A toy carousel, built by children from kit pieces, needs the long straight member of its base and of the portal that carries its rotor.
- Datum: the member's middle, x along it.
- Pins of 5.0 mm with 6.0 mm collars, half of each collar sinking 1 mm into this member, enter front to back at x = ±9, ±27, ±45 and ±63.
- The same pins enter vertically at ±18, ±36 and ±54, and in the base also at 0. Their barbs spread to 5.85 mm about 8 mm in.
- Some pins have a flush head instead of a collar. Its lug, 1.6 mm wide, sinks 1 mm into this member and reaches 3.25 mm from the pin's axis, along x.
- In the portal, at x = 0, a vertical axle, 4.9 mm over its tips, turns freely at 50 rpm.
- Neighbours lie on a 9 mm grid on all four sides and, in other models, at x = ±67.5.
- Worst load: 30 N at the middle, when a child pushes a pin in, with supports at ±63.
- Indoor use, assembled and taken apart many times.
- 250,000 a year.

Holes are needed in two directions, so they alternate cell by cell: eight front to back, seven vertical. ABS is stiff, takes colour and holds size. It is injection moulded, with the mould's opening forming one set of holes and two slides the other.

A solid 9 mm square would sink and cool slowly. Each cell is therefore cored 2.3 mm deep from the two faces that its hole doesn't use. That leaves a tube with a 1 mm wall round the hole, and thicker collars round its counterbores.

The holes are 5.1 mm at the waist, which gives the axle 0.2 mm of running play, and open slightly outward for draft. Counterbores of 6.2 by 1.1 mm take a collar or let barbs open. Their two ears along x, 2 mm wide, take the lug of a headed pin. The beam is 134.8 mm long, 0.1 mm short at each end, so that beams in line never push each other apart.

In bending, 30 × 126 / 4 = 945 N mm on about 37 mm³ gives 26 MPa, under ABS's yield of about 40.

CAD program (build123d, mm):

```python
"""Beam 15. Its z points to the front and its y up."""

from functools import cache
from math import radians, tan
from build123d import *

PITCH = 9
HALF = PITCH / 2
END_GAP = 0.1  # a beam stops this short of its last cell
DRAFT = 0.6  # degrees
HOLE = 5.1
SINK, SINK_DEPTH = 6.2, 1.1  # counterbore for a pin's collar or barbs
EAR_REACH, EAR_SHORT, EAR_WIDTH = 3.8, 3.35, 2  # an ear toward the beam's end is short
POCKET_HALF, POCKET_END, POCKET_HEIGHT, POCKET_DEPTH = 3.8, 3.3, 7, 2.3  # coring of the cube beams
TUBE, TUBE_COLLAR, POCKET_RIB = 7.1, 8.1, 1
LOW = (Align.CENTER, Align.CENTER, Align.MIN)
SLOPE = tan(radians(DRAFT))


def level(z):
    return Plane.XY.offset(z)


@cache
def pin_hole(ears=(1, -1), back=EAR_REACH, ahead=EAR_REACH):
    """The room of one pin hole along z, drafted from its waist, with a counterbore at each face; those named have two ears along x."""
    with BuildPart() as hole:
        Cone(HOLE / 2, HOLE / 2 + HALF * SLOPE, HALF, align=LOW)
        mirror(about=Plane.XY)
        for side in (1, -1):
            with BuildSketch(level(side * HALF)):
                Circle(SINK / 2)
            extrude(amount=-side * SINK_DEPTH, taper=1)
            if side in ears:
                with BuildSketch(level(side * HALF)):
                    with Locations(((ahead - back) / 2, 0)):
                        RectangleRounded(back + ahead, EAR_WIDTH, 0.5)
                extrude(amount=-side * SINK_DEPTH, taper=1)
    return hole.part


@cache
def cube_pocket(back, ahead):
    """Coring in the +y face of a cell whose hole runs along z: it bares the hole's tube, two collars and a rib."""
    floor = HALF - POCKET_DEPTH
    with BuildPart() as pocket:
        with BuildSketch(Plane.XZ.offset(-HALF)):
            with Locations(((ahead - back) / 2, 0)):
                Rectangle(back + ahead, POCKET_HEIGHT)
        extrude(amount=POCKET_DEPTH, taper=1)
        Cylinder(TUBE / 2, PITCH, mode=Mode.SUBTRACT)
        Box(PITCH, 2 * (floor + 1), POCKET_RIB, mode=Mode.SUBTRACT)
        with Locations((0, 0, HALF), (0, 0, -HALF)):
            Cylinder(TUBE_COLLAR / 2, 2 * (SINK_DEPTH + 1), mode=Mode.SUBTRACT)
            Box(PITCH, 2 * (floor + 0.7), 2 * (SINK_DEPTH + 1), mode=Mode.SUBTRACT)
    return pocket.part


@cache
def cube_blank(cells):
    half = cells * HALF - END_GAP
    with BuildPart() as blank:
        with BuildSketch(Plane.XZ):
            Polygon((-half, -HALF), (half, -HALF), (half - PITCH * SLOPE, HALF), (PITCH * SLOPE - half, HALF), align=None)
        extrude(amount=HALF, both=True)
    return blank.part


cells = 15

rooms = []
for k in range(cells):
    cell = Pos((k - (cells - 1) / 2) * PITCH, 0, 0) * Rot(90 * (k % 2), 0, 0)
    pocket = cube_pocket(POCKET_END if k == 0 else POCKET_HALF, POCKET_END if k == cells - 1 else POCKET_HALF)
    hole = pin_hole(back=EAR_SHORT if k == 0 else EAR_REACH, ahead=EAR_SHORT if k == cells - 1 else EAR_REACH)
    rooms += [cell * hole, cell * pocket, cell * Rot(180, 0, 0) * pocket]
with BuildPart() as beam:
    add(cube_blank(cells))
    add(rooms, mode=Mode.SUBTRACT)

result = beam.part
```
